On the outside of a toy robot's right thigh, a blue trim plate hides three assembly screws. It lies in a flat-floored bed in the thigh, which slopes outward by 0.18 mm for each mm down. Seen from the hip axis (rearward, upward), the bed's corners are (−11, 8), (−15, −37), (−4, −38), (1, −32), (14, −32) and (19, 8) mm, rounded by 7, 4, 4, 4, 5 and 8 mm, plus a clearance that grows, at the floor, from 0.07 mm at the top edge to 0.21 mm at the bottom, as the bed's walls have 1° of draft. For fixing, the thigh has a 4.2 mm boss at (−5, −29) mm, with a 1.6 mm pilot hole 6.8 mm deep. The plate must come off for service of the hip, and has no load beyond knocks and curious fingers. Plan for 100,000 a year.

The bed sets the outline, so the choices left are section and fixing. I make the plate a shallow ABS shell, moulded and sprayed blue, with a domed face 6.6 mm high and a 1.6 mm wall. A solid plate of that height would sink and cool slowly.

Its rim is cut to the bed's slope of 0.18, so it lies flat all round and shows no gap.

Service of the hip rules out glue. One 2 mm screw at (−5, −29) holds the plate, and the bed's shaped outline stops it turning. The screw's boss is 7.3 mm across where it meets the bed and leaves 1.7 mm of material under the head. A 4.3 mm well sinks the head below the face, out of reach of fingers. The mould parts along the sloping rim and needs no slide.

The part in CadQuery (millimetres):

```python
"""Right thigh plate. X runs rearward and Y upward from the hip axis; Z = 0 is the bed's floor at that axis, and the domed face looks toward -Z."""

import math
import cadquery as cq

DRAFT = 1
RIB_DRAFT = 0.6
BELOW, ABOVE = -4, 50  # ribs and bosses run between these heights, as far as the shell has room
CLEAR_D = 2.2
WELL_D = 4.3
WELL_BOSS_D = 6.7
PLATE = [(-11, 8, 7), (-15, -37, 4), (-4, -38, 4), (1, -32, 4), (14, -32, 5), (19, 8, 8)]
PLATE_ROWS = [(2.5, 0.2, 0.2, 0.2, 0.2), (4.6, 0.7, 0.7, 0.7, 0.7), (6.4, 3, 3, 3, 3), (6.6, 10, 10, 16, 13)]
PLATE_TILT = -0.18
PLATE_SCREW = (-5, -29)
SKIN_TOLERANCE = 0.03


def tan(angle):
    return math.tan(math.radians(angle))


def outline(corners):
    """The closed wire round corners (x, y, radius), listed anticlockwise."""
    points = [cq.Vector(x, y, 0) for x, y, _ in corners]
    ends = []
    for k, point in enumerate(points):
        r = corners[k][2]
        before = (point - points[k - 1]).normalized()
        after = (points[(k + 1) % len(points)] - point).normalized()
        half = math.atan2(before.cross(after).z, before.dot(after)) / 2
        out = (before + after).cross(cq.Vector(0, 0, 1)).normalized()
        leg = r * abs(math.tan(half))
        ends.append((point - before * leg, point - out * math.copysign(r / math.cos(half) - r, half), point + after * leg))
    edges = []
    for here, following in zip(ends, ends[1:] + ends[:1]):
        edges.append(cq.Edge.makeThreePointArc(*here))
        edges.append(cq.Edge.makeLine(here[-1], following[0]))
    return cq.Wire.assembleEdges(edges)


def pin(at, d, z0, z1, draft):
    """A round of diameter d at z0 that narrows toward z1 by the draft."""
    return cq.Solid.makeCone(d / 2, d / 2 - (z1 - z0) * tan(draft), z1 - z0, cq.Vector(*at, z0), cq.Vector(0, 0, 1))


def traced(corners, count):
    """Points round the outline, anticlockwise, closer together where it turns."""
    wire, fine = outline(corners), 8 * count
    points = [wire.positionAt(k / fine) for k in range(fine)]
    turns = [math.degrees((points[k] - points[k - 1]).getAngle(points[(k + 1) % fine] - points[k])) for k in range(fine)]
    weights = [500 / fine + sum(turns[(k + j) % fine] * (7 - abs(j)) for j in range(-6, 7)) / 49 for k in range(fine)]
    run = [0]
    for weight in weights:
        run.append(run[-1] + weight)
    spots, k = [], 0
    for n in range(count):
        s = run[-1] * n / count
        while run[k + 1] <= s:
            k += 1
        spots.append(points[k] + (points[(k + 1) % fine] - points[k]) * ((s - run[k]) / weights[k]))
    return spots


def mix(a, b, t):
    return [p + (q - p) * t for p, q in zip(a, b)]


def pillow(corners, rows, tilt=0.0, depth=0.0, count=40):
    """A sculpted half body: the outline, lofted up through rows that draw it in, and closed at the last row's height.
    tilt slants its seam along Y.
    It reaches a little past the seam. With a depth it is the same body that far under the skin."""
    rim = traced(corners, count)
    x0, x1 = min(p.x for p in rim), max(p.x for p in rim)
    y0, y1 = min(p.y for p in rim), max(p.y for p in rim)
    boxes = [(0, x0, x1, y0, y1)] + [(z, x0 + a, x1 - b, y0 + c, y1 - d) for z, a, b, c, d in rows]
    top, a, b, c, d = rows[-1]
    boxes.append((top, x0 + (x1 - x0) * 0.97 * a / (a + b), x1 - (x1 - x0) * 0.97 * b / (a + b), y0 + (y1 - y0) * 0.97 * c / (c + d), y1 - (y1 - y0) * 0.97 * d / (c + d)))
    joints = [boxes[0], *(mix(a, b, 0.5) for a, b in zip(boxes[1:-2], boxes[2:-1])), boxes[-1]]

    def box(t):
        k = min(int(t), len(joints) - 2)
        return mix(mix(joints[k], boxes[k + 1], t - k), mix(boxes[k + 1], joints[k + 1], t - k), t - k)

    def ring(t):
        z, a, b, c, d = box(t)
        flat = [(a + (p.x - x0) * (b - a) / (x1 - x0), c + (p.y - y0) * (d - c) / (y1 - y0)) for p in rim]
        return [cq.Vector(u, v, z + tilt * v) for u, v in flat]

    rings, normals = [], []
    for t in [k / 6 for k in range(6 * (len(joints) - 1) + 1)]:
        points, higher = ring(t), ring(t + 0.001)
        normals.append([(points[(k + 1) % count] - points[k - 1]).cross(higher[k] - p).normalized().toTuple() for k, p in enumerate(points)])
        rings.append(points)
    for _ in range(4):  # evened out, so that the inside doesn't fold under a tight corner
        bands = zip([normals[0], *normals], normals, [*normals[1:], normals[-1]])
        normals = [[[sum(axis) for axis in zip(*(row[(k + j) % count] for row in band for j in (-1, 0, 1)))] for k in range(count)] for band in bands]
    rings = [[p - cq.Vector(*n).normalized() * depth for p, n in zip(points, row)] for points, row in zip(rings, normals)]
    rings[0] = [cq.Vector(p.x, p.y, tilt * p.y - 1 - 0.3 * depth) for p in rings[0]]
    middle = sum(rings[-1], cq.Vector()) * (1 / count)
    up = sum((cq.Vector(*n) for n in normals[-1]), cq.Vector()).normalized()
    rings[-1] = [p - up * (p - middle).dot(up) for p in rings[-1]]
    skin = cq.Face.makeSplineApprox([smooth_ring(points) for points in rings], tol=SKIN_TOLERANCE, minDeg=3, maxDeg=3)
    ends = [cq.Face.makeFromWires(cq.Wire.assembleEdges([edge])) for edge in skin.Edges() if edge.IsClosed()]
    return cq.Workplane(obj=cq.Solid.makeSolid(cq.Shell.makeShell([skin, *ends])))


def smooth_ring(poles):
    """Points on the closed cubic spline of these poles."""
    points = []
    for k in range(len(poles) + 1):
        a, b, c, d = (poles[(k + j) % len(poles)] for j in (-1, 0, 1, 2))
        points += [(a + b * 4 + c) * (1 / 6), (a + b * 23 + c * 23 + d) * (1 / 48)]
    return points[:-1]


def under_seam(tilt):
    return (
        cq.Workplane("XY")
        .box(300, 600, 40, centered=False)
        .translate((-150, -150, -40))
        .rotate((0, 0, 0), (1, 0, 0), math.degrees(math.atan(tilt)))
    )


def thigh_plate():
    seat = PLATE_TILT * PLATE_SCREW[1]
    outer = (
        pillow(PLATE, PLATE_ROWS, tilt=PLATE_TILT)
        .cut(under_seam(PLATE_TILT))
        .cut(cq.Workplane(obj=pin(PLATE_SCREW, WELL_D, seat + 1.7, ABOVE, -DRAFT)))
    )
    hollow = pillow(PLATE, PLATE_ROWS, tilt=PLATE_TILT, depth=1.6).cut(
        cq.Workplane(obj=pin(PLATE_SCREW, WELL_BOSS_D + 0.4, BELOW, ABOVE, -RIB_DRAFT))
    )
    screw_hole = cq.Workplane("XY").center(*PLATE_SCREW).circle(CLEAR_D / 2).extrude(seat + 3)
    return outer.cut(hollow).cut(screw_hole)


result = thigh_plate().mirror("XY")
```
